- Job: one half of a small turret's yoke. It turns about a vertical pan axis, grips the pan servo and holds the tilt servo's horn.
- Datum: pan axis, deck top; x to the rear, this half on +y.
- Pan servo, upside down: case x -6.1 to 16.7, 12.2 wide, z 10 to 32.7; ears x -10.9 to 21.5, z 14.3 to 16.8; its lead comes out of the front at z 28.7.
- Fixed slewing ring: neck 22.6 diameter, flange 26 diameter from z 6.8 to 8.6, shoulder at z 4.6. Its base is held by four M2 screws at x ±15.5, y ±13.5, with heads up to z 4.6.
- Tilt axis: along y at x -18, z 42.5. Horn: hub 7.2, arm 14 long, tip 3.6 wide, 1.5 thick, outer face at y 17.9, pointing rearward and 15° down; M2 screw.
- The cradle swings inside y 15.6.
- The other half meets this one at y 0, with two 2.2 mm tapping screws.
- Loads: 0.15 N m at the horn; 0.65 N m tipping the ring, shared by both halves.
- One a year, indoors.

The half has to close round a ring and a servo that are already in place, so it is split along the servo's middle. Pockets, a groove and a raised cheek in one piece suit printed nylon, which also slides well on the greased ring.

The ring groove has 0.2 mm of play and reaches 1.5 mm under the flange, which takes the tipping moment off the servo's shaft. The servo pocket's wall is exactly half the case from the split, and this face stands 0.2 mm back from the split, so the screws pull the halves onto the case before they meet. Two 2.4 mm pegs align the halves.

The cheek is 4 mm thick and starts at y 16, 0.4 mm clear of the cradle. The horn sinks 1.9 mm into it, so the arm's flanks carry the torque: 0.15 N m over 14 mm is 11 N. Two gussets stiffen the shelf that carries the cheek.

The part in FreeCAD (millimetres):

```python
"""Horn yoke. This is one half; the other is not built here."""

import math
import FreeCAD as App
import Part
from FreeCAD import Vector

M2_CLEAR = 2.4
TAP_PILOT = 1.7  # for 2.2 mm tapping screws
BASE_FLOOR = 1.8
RING_BORE, RING_NECK, RING_FLANGE, RING_FOOT = 19.4, 22.6, 26, 29.6  # diameters of the slewing ring, which takes the turret's tilting moment off the pan servo
RING_LAND = 4.6
RING_LOW = 6.8
RING_TOP = 8.6
RING_PLAY = 0.2
MS_L = 22.8
MS_W = 12.2
MS_AX = 6.1
MS_UP = 6.8
MS_COLLAR = 4
MS_EARS = 32.3
MS_EAR_T = 2.5
MS_SPLINE_H = 3
MS_MID = MS_L / 2 - MS_AX
MS_TOP = MS_UP + MS_COLLAR + MS_SPLINE_H + 1.2  # of the horn, above the ears
HORN_REACH = 14
HORN_HUB = 7.2
HORN_TURN = 15
HORN_FIT, SERVO_FIT = 0.15, 0.25  # a side
PAN_EARS = BASE_FLOOR + MS_TOP  # above the deck
TILT_X, TILT_Z = -18, 42.5  # from the pan axis and the deck
CHEEK_IN, CHEEK_OUT, CHEEK_R = 16, 20, 7
YOKE_LOW, YOKE_LEDGE, YOKE_TOP, YOKE_HALF, YOKE_BACK, YOKE_BROW = 8, 18.5, 32.5, 8.3, 19, 25.5
YOKE_SCREWS, YOKE_SPLIT = [(-9.7, 21.8), (20.2, 11.3)], 0.4  # x, z; the screws draw the halves onto the servo across the split
YOKE_PEGS, PEG_D, PEG_L = [(-9.7, 11.5), (19.5, 19)], 2.4, 3
YOKE_NOSE = MS_MID - MS_EARS / 2 - SERVO_FIT - 2
TILT_EARS = 2.9


def block(x, y, z):
    """A box between two values on each axis."""
    return Part.makeBox(x[1] - x[0], y[1] - y[0], z[1] - z[0], Vector(x[0], y[0], z[0]))


def rod(d, start, end):
    """A cylinder from one point to another."""
    run = Vector(*end) - Vector(*start)
    return Part.makeCylinder(d / 2, run.Length, Vector(*start), run)


def outline(*steps):
    """A closed face of the XZ plane through points; a pair of points is an arc through the first to the second."""
    def point(p):
        return Vector(p[0], 0, p[1])

    edges = []
    here = steps[0]
    for step in steps[1:]:
        if isinstance(step[0], tuple):
            edges.append(Part.Arc(point(here), point(step[0]), point(step[1])).toShape())
            here = step[1]
        else:
            edges.append(Part.LineSegment(point(here), point(step)).toShape())
            here = step
    if here != steps[0]:
        edges.append(Part.LineSegment(point(here), point(steps[0])).toShape())
    return Part.Face(Part.Wire(edges))


def across(face, y0, y1):
    """Extrudes a face of the XZ plane from y0 to y1."""
    return face.translated(Vector(0, y0, 0)).extrude(Vector(0, y1 - y0, 0))


def horn_plan(hub, tip, reach):
    lean = math.asin((hub - tip) / 2 / reach)
    c, s = math.cos(lean), math.sin(lean)
    return outline((hub / 2 * s, -hub / 2 * c), (reach + tip / 2 * s, -tip / 2 * c), ((reach + tip / 2, 0), (reach + tip / 2 * s, tip / 2 * c)), (hub / 2 * s, hub / 2 * c),
                   ((-hub / 2, 0), (hub / 2 * s, -hub / 2 * c)))


def horn_seat():
    return horn_plan(HORN_HUB + 2 * HORN_FIT, 3.6 + 2 * HORN_FIT, HORN_REACH)


front, back, ears = -MS_AX - SERVO_FIT, MS_L - MS_AX + SERVO_FIT, MS_EARS / 2 + SERVO_FIT
nose, tail, floor, gap = YOKE_NOSE, MS_MID + ears + 2, PAN_EARS - MS_UP - SERVO_FIT, YOKE_SPLIT / 2
sole, neck, flange = RING_LAND + RING_PLAY, RING_NECK / 2 + RING_PLAY, RING_FLANGE / 2 + RING_PLAY

foot = Part.makeCylinder(RING_FOOT / 2, RING_TOP + 2 - sole, Vector(0, 0, sole))  # foot; it slides in over the heads of the base's screws
foot = foot.cut(block((-RING_FOOT, RING_FOOT), (-RING_FOOT, gap), (0, YOKE_TOP)))
body = across(outline((nose, YOKE_LOW), (tail, YOKE_LOW), (tail, YOKE_LEDGE), (YOKE_BACK, YOKE_LEDGE + 4), (YOKE_BACK, YOKE_TOP), (front, YOKE_TOP), (front, YOKE_BROW),
                      (nose + 1, YOKE_BROW), (nose, YOKE_BROW - 1)), gap, YOKE_HALF)
shelf = block((front, YOKE_BACK), (gap, CHEEK_OUT), (YOKE_TOP - 3, YOKE_TOP))
cheek = across(outline((YOKE_BACK, YOKE_TOP - 3), (YOKE_BACK, YOKE_TOP + 0.5), (14.5, YOKE_TOP + 0.5), (-6, TILT_Z + CHEEK_R), (TILT_X, TILT_Z + CHEEK_R),
                       ((TILT_X - CHEEK_R, TILT_Z), (TILT_X, TILT_Z - CHEEK_R)), (TILT_X + 5, YOKE_TOP - 3)), CHEEK_IN, CHEEK_OUT)
half = foot.fuse(body).fuse(shelf).fuse(cheek).removeSplitter()
half = half.makeChamfer(0.7, [e for e in half.Edges if e.BoundBox.YMin > CHEEK_OUT - 0.1 and e.BoundBox.ZMin > YOKE_TOP])
gussets = []
for x in (-2, 13):  # gussets under the shelf
    corners = [Vector(x - 1, YOKE_HALF, YOKE_TOP - 3), Vector(x - 1, CHEEK_IN, YOKE_TOP - 3), Vector(x - 1, YOKE_HALF, YOKE_TOP - 12)]
    gussets.append(Part.Face(Part.makePolygon(corners + corners[:1])).extrude(Vector(2, 0, 0)))
half = half.multiFuse(gussets).removeSplitter()

# groove for the ring
half = half.cut(Part.makeCylinder(neck, RING_LOW - RING_PLAY))
half = half.cut(Part.makeCylinder(flange, RING_TOP - RING_LOW + 2 * RING_PLAY, Vector(0, 0, RING_LOW - RING_PLAY)))
half = half.cut(Part.makeCylinder(RING_BORE / 2, floor))

half = half.cut(block((front, back), (0, MS_W / 2), (floor, YOKE_TOP + 1)))
half = half.cut(block((MS_MID - ears, MS_MID + ears), (0, MS_W / 2), (PAN_EARS - MS_EAR_T - SERVO_FIT, PAN_EARS)))
for x, z in YOKE_SCREWS:
    half = half.cut(rod(TAP_PILOT, (x, 0, z), (x, YOKE_HALF, z)))
half = half.cut(rod(M2_CLEAR, (TILT_X, CHEEK_IN, TILT_Z), (TILT_X, CHEEK_OUT, TILT_Z)))

seat = across(horn_seat(), -2, 0)
seat.Placement = App.Placement(Vector(TILT_X, TILT_EARS + MS_TOP, TILT_Z), App.Rotation(Vector(0, 1, 0), HORN_TURN)) * seat.Placement
half = half.cut(seat)

for x, z in YOKE_PEGS:
    peg = rod(PEG_D, (x, gap, z), (x, -PEG_L, z))
    peg = peg.makeChamfer(0.4, [e for e in peg.Edges if e.BoundBox.YMax < -PEG_L + 0.1])
    half = half.fuse(peg)

result = half.removeSplitter()
Part.show(result)
```
